For the levelling rods of a palletizing arm we need an end piece that holds a spherical bearing. 480 a year.

The bearing: bore 25, outer ring 42 across and 16 wide, ball 20 wide, sealed for life. Take one side face of the ball as datum.
- At the datum the ball meets a collar 32 across; the supporting plate lies 2 mm beyond it.
- On the ball's other side, at 20, sits a cap 33 across, which must turn freely.
- The rod is box tube, 40 × 20, the 20 lying along the pin, from 2 to 22. Its square end is 70 mm from the bearing's centre.

The rod pushes and pulls with up to 15 kN, and the bearing must not creep out sideways. A standard 42 mm internal circlip is available. Centre distance between two eyes matters; it is set on the finished rod.

A flat profile with one machined hole suits plate: S355, plasma cut, welded to the tube, and only then faced and bored, so heat can't shift the centre distance.

The plate is 24 thick, 2 mm more than the tube on each side for the weld. One face lies level with the ball's side, clear of the supporting plate by 2 mm. The bearing goes in from the other face. It stops on a shoulder 2 mm thick with a 38 opening, which clears the 32 collar, and a circlip in a 44.5 groove shuts it in. The 33 mm cap stands partly inside the eye and clears the circlip.

The head is 70 across. Beside the bearing that leaves about 675 mm² in all, or 15,000 / 675 = 22 MPa. The neck is 46 wide, 3 mm over the tube on each side, and runs into the head with 20 mm radii.

CAD program (FreeCAD, mm):

```python
"""Rod eye. The bearing goes in from the top, onto a shoulder, under a circlip."""

import math

import FreeCAD as App
import Part
from FreeCAD import Vector

LEAD_IN = 0.5
SNUG = 0.03
EYE, EYE_T, EYE_NECK, EYE_NECK_W, EYE_SHOULDER, CLIP_GROOVE = 70, 24, 70, 46, (38, 2), (44.5, 1.85)
ROD_BEARING = (25, 42, 16)
NECK_FILLET = 20


def turned(*points):
    """A solid of revolution about z from its half section (radius, z)."""
    section = [Vector(x, 0, z) for x, z in points]
    face = Part.Face(Part.makePolygon(section + section[:1]))
    return face.revolve(Vector(0, 0, 0), Vector(0, 0, 1), 360)


def mirrored(p):
    """The point on the other side of the neck's centreline."""
    return Vector(p.x, -p.y, p.z)


top = EYE_SHOULDER[1] + ROD_BEARING[2]
r, groove, e = (ROD_BEARING[1] - SNUG) / 2, CLIP_GROOVE[0] / 2, LEAD_IN

# The neck fillet touches the round of the eye and the side of the neck
reach = EYE / 2 + NECK_FILLET
centre_y = EYE_NECK_W / 2 + NECK_FILLET
centre = Vector(math.sqrt(reach**2 - centre_y**2), centre_y, 0)
on_eye = centre * (EYE / 2 / reach)
on_neck = Vector(centre.x, EYE_NECK_W / 2, 0)
middle = centre + ((on_eye + on_neck) * 0.5 - centre).normalize() * NECK_FILLET
corner = Vector(EYE_NECK, EYE_NECK_W / 2, 0)

outline = Part.Wire([
    Part.Arc(on_eye, Vector(-EYE / 2, 0, 0), mirrored(on_eye)).toShape(),
    Part.Arc(mirrored(on_eye), mirrored(middle), mirrored(on_neck)).toShape(),
    Part.LineSegment(mirrored(on_neck), mirrored(corner)).toShape(),
    Part.LineSegment(mirrored(corner), corner).toShape(),
    Part.LineSegment(corner, on_neck).toShape(),
    Part.Arc(on_neck, middle, on_eye).toShape(),
])
eye = Part.Face(outline).extrude(Vector(0, 0, EYE_T))
eye = eye.cut(turned((0, 0), (EYE_SHOULDER[0] / 2, 0), (EYE_SHOULDER[0] / 2, EYE_SHOULDER[1]), (r, EYE_SHOULDER[1]), (r, top), (groove, top), (groove, top + CLIP_GROOVE[1]),
                     (r, top + CLIP_GROOVE[1]), (r, EYE_T - e), (r + e, EYE_T), (0, EYE_T)))

result = eye
Part.show(result)
```
